In the closed, greased gearbox of a combat robot's wheel, an intermediate shaft takes 8 N m at 2,100 rpm from one gear and passes it on to a slower one, with constant reversals and shocks from the wheel. Distances count along the shaft from the inner face of its first bearing: two ball bearings of 12 x 28 x 8 mm stand 30 mm apart, the driving gear has a 14 mm bore with a 5 mm keyway and sits from 2 to 12 mm, and the driven gear, with 60 teeth of module 1.25 and 20 degrees, lies from 14 to 28 mm on an axis 48.1 mm away. The robot has two such gearboxes, so two shafts a year are needed.

The axis distance and module leave 17 teeth for the small gear. Its root circle is 18.1 mm across. A loose pinion on a 14 mm seat would need a keyway 9.3 mm from the centre, which breaks through the root at 9.1 mm. So the teeth are cut on the shaft itself.

At 8 N m the flanks see about 840 MPa. Soft steel would pit, so the shaft is 16MnCr5: turned from both ends, key seat milled, teeth hobbed, case hardened, then ground on journals and gear seat.

The teeth are 16 mm wide, 1 mm more than the driven gear on each side, so that end play costs no contact. The core beside them is 16.5 mm, below the root, which lets the hob run out and gives the driving gear a shoulder. That gear is pressed on 14.03 mm; the bearings sit on 12.01 mm. The whole shaft is 46 mm long.

CAD program (FreeCAD, mm):

```python
"""Countershaft, with the small gear cut on it. z = 0 is the shaft's end at the first bearing, 8 mm outside that bearing's inner face"""

import math
import FreeCAD as App
import Part
from FreeCAD import Vector

OUTER_X = 147
MODULE, BACKLASH = 1.25, 0.06
COUNTER_TEETH = 17


def polar(length, angle):
    return Vector(length * math.cos(math.radians(angle)), length * math.sin(math.radians(angle)), 0)


COUNTER_BEARING = (12, 28, 8, 17.1)
JOURNAL_TIGHT = 0.01
LEAD_IN = 0.5
BULKHEAD_T = 12
BULKHEAD_X = OUTER_X - BULKHEAD_T / 2
CASE_H = 44
CASE_DECK = 14
CASE_X = BULKHEAD_X - CASE_H
DECK_X = CASE_X + CASE_DECK
FIRST_X = DECK_X + 2
FIRST_W = 10
FIRST_BORE = 14
FIRST_TIGHT = 0.03
COUNTER_W, COUNTER_COLLAR_D = 16, 16.5
KEYS = {"pinion": (4, 16, 2.5), "first": (5, 10, 3), "output": (6, 18, 3.5), "hub": (6, 32, 3.5)}  # DIN 6885 A: size, length, depth in the shaft


def turned(points):
    """The half section (radius, z) of a round piece."""
    corners = [Vector(r, 0, z) for r, z in points]
    return Part.Face(Part.makePolygon(corners + corners[:1]))


def tip_radius(count):
    return MODULE * (count + 2) / 2


def teeth(count):
    """An involute spur gear of 20 degrees, with a tooth on +x."""
    pitch, angle = MODULE * count / 2, math.radians(20)
    base, root, tip = pitch * math.cos(angle), pitch - 1.25 * MODULE, tip_radius(count)
    involute = lambda r: math.tan(a := math.acos(min(base / r, 1))) - a
    half = lambda r: math.degrees((math.pi * MODULE / 2 - BACKLASH) / 2 / pitch + involute(pitch) - involute(r))
    start = max(base, root)
    radii = [start + (tip - start) * k / 4 for k in range(5)]
    step = 360 / count
    tooth = []
    for way in (-1, 1):
        flank = Part.BSplineCurve()
        flank.interpolate([polar(r, way * half(r)) for r in radii])
        tooth.append(flank.toShape())
        if root < start:
            tooth.append(Part.LineSegment(polar(root, way * half(root)), polar(start, way * half(start))).toShape())
    tooth.append(Part.Arc(polar(tip, -half(tip)), Vector(tip, 0, 0), polar(tip, half(tip))).toShape())
    tooth.append(Part.Arc(polar(root, half(root)), polar(root, step / 2), polar(root, step - half(root))).toShape())
    edges = [edge.rotated(Vector(0, 0, 0), Vector(0, 0, 1), k * step) for k in range(count) for edge in tooth]
    return Part.Face(Part.Wire(Part.sortEdges(edges)[0]))


def key_seat(key, d, z):
    """Where a key lies on a shaft: the middle of its seat's floor, on +x."""
    return Vector(d / 2 - KEYS[key][2], 0, z)


def key_outline(key, seat):
    r = KEYS[key][0] / 2
    h = KEYS[key][1] / 2 - r
    a, b = seat + Vector(0, -r, -h), seat + Vector(0, r, -h)
    c, d = seat + Vector(0, r, h), seat + Vector(0, -r, h)
    return Part.Face(Part.Wire([
        Part.Arc(a, seat + Vector(0, 0, -h - r), b).toShape(),
        Part.LineSegment(b, c).toShape(),
        Part.Arc(c, seat + Vector(0, 0, h + r), d).toShape(),
        Part.LineSegment(d, a).toShape()]))


def shaft_section(steps, start, first, last, lead=LEAD_IN):
    """Steps one after the other, with a chamfer at each end and a lead-in where a seat begins."""
    points, z = [(0, 0)], 0
    for k, (d, end) in enumerate(steps):
        before, after = (steps[k - 1][0] if k else 0), (steps[k + 1][0] if k + 1 < len(steps) else 0)
        a = first if not k else lead * (d - before > 1.5)
        b = last if not after else lead * (d - after > 1.5)
        points += [(d / 2 - a, z), (d / 2, z + a)] if a else [(d / 2, z)]
        z = end - start
        points += [(d / 2, z - b), (d / 2 - b, z)] if b else [(d / 2, z)]
    return points + [(0, z)]


COUNTER_X, COUNTER_TEETH_X = DECK_X - COUNTER_BEARING[2], FIRST_X + FIRST_W + 1
COUNTER_STEPS = [
    (COUNTER_BEARING[0] + JOURNAL_TIGHT, DECK_X), (FIRST_BORE + FIRST_TIGHT, FIRST_X + FIRST_W), (COUNTER_COLLAR_D, BULKHEAD_X),
    (COUNTER_BEARING[0] + JOURNAL_TIGHT, BULKHEAD_X + COUNTER_BEARING[2])]
COUNTER_SECTION = shaft_section(COUNTER_STEPS, COUNTER_X, LEAD_IN, LEAD_IN)
COUNTER_KEY = ("first", FIRST_BORE, FIRST_X + FIRST_W / 2 - 0.5 - COUNTER_X)

shaft = turned(COUNTER_SECTION).revolve(Vector(0, 0, 0), Vector(0, 0, 1), 360)
gear = teeth(COUNTER_TEETH).extrude(Vector(0, 0, COUNTER_W))
gear.translate(Vector(0, 0, COUNTER_TEETH_X - COUNTER_X))
shaft = shaft.fuse(gear).removeSplitter()
shaft = shaft.cut(key_outline("first", key_seat(*COUNTER_KEY)).extrude(Vector(FIRST_BORE, 0, 0)))

result = shaft.removeSplitter()
Part.show(result)
```
